A rack's pull-up bars hang between two of these, one against the inner face of each upright. Datum is the M16 bolt that holds it to the upright. The bars are 32 mm steel tubes: the front one 538 mm forward and 12 mm up, the rear one 62 mm forward and 4 mm down. A strut from lower on the upright meets it at an M12 bolt 370 mm forward and 22 mm down. The worst case is a user at one end of the front bar, with 1,500 N on one side alone. Hands and heads come near it. Quantity is 4,000 a year, and the bars must be held in position while they are joined to it.

All the load lies in one plane, so a flat plate on edge is enough: 8 mm S235, laser cut. The bars enter 32.4 mm holes, which locate them for welding, and the frame is coated afterwards.

The largest bending is at the strut's bolt, 168 mm behind the front bar: 1,500 × 168 = 252 N·m. The plate is about 64 mm deep there, and less the 13 mm hole that gives roughly 47 MPa.

The outline is two arcs between round ends, 36 mm in radius at the upright and 26 mm at the tip. The tip leaves almost 10 mm of steel round the bar. The middle sags below the line between the ends and is 68 mm deep. The round ends leave no sharp corner where people reach. The 16.5 mm hole for the M16 bolt is a close fit, so the plate can shift little if its clamp slips.

The model, in FreeCAD:

```python
"""Side plate."""

import math

import FreeCAD as App
import Part
from FreeCAD import Vector

PLATE = 8
PIVOT_HOLE = 16.5  # a close fit on the M16 bolt that holds the plate to the upright
BAR_HOLE = 32.4
FRONT_BAR, REAR_BAR, TIP_R, ROOT_R = (-538, 12), (-62, -4), 26, 36
ROOT_ARC, TIP_ARC = (-75, 180), (75, 175)  # start and sweep of the side plate's round ends
SAG, WAIST = 38, 68  # the side plate's middle lies this far under its chord, and is this deep
BRACE_TOP = (-370, -22)
BRACE_HOLE = 13


def arc_points(center, radius, start, sweep):
    """Start, middle and end of an arc."""
    angles = [math.radians(start + sweep * t) for t in (0, 0.5, 1)]
    return [Vector(center[0] + radius * math.cos(a), center[1] + radius * math.sin(a), 0) for a in angles]


root = arc_points((0, 0), ROOT_R, *ROOT_ARC)
nose = arc_points(FRONT_BAR, TIP_R, *TIP_ARC)
mid_x, mid_y = FRONT_BAR[0] / 2, FRONT_BAR[1] / 2 - SAG

outline = Part.Wire([
    Part.Arc(*root).toShape(),
    Part.Arc(root[2], Vector(mid_x, mid_y + WAIST / 2, 0), nose[0]).toShape(),
    Part.Arc(*nose).toShape(),
    Part.Arc(nose[2], Vector(mid_x, mid_y - WAIST / 2, 0), root[0]).toShape(),
])
plate = Part.Face(outline).extrude(Vector(0, 0, PLATE))

for (x, y), diameter in [
    ((0, 0), PIVOT_HOLE),
    (BRACE_TOP, BRACE_HOLE),
    (FRONT_BAR, BAR_HOLE),
    (REAR_BAR, BAR_HOLE),
]:
    plate = plate.cut(Part.makeCylinder(diameter / 2, PLATE, Vector(x, y, 0)))

result = plate
Part.show(result)
```
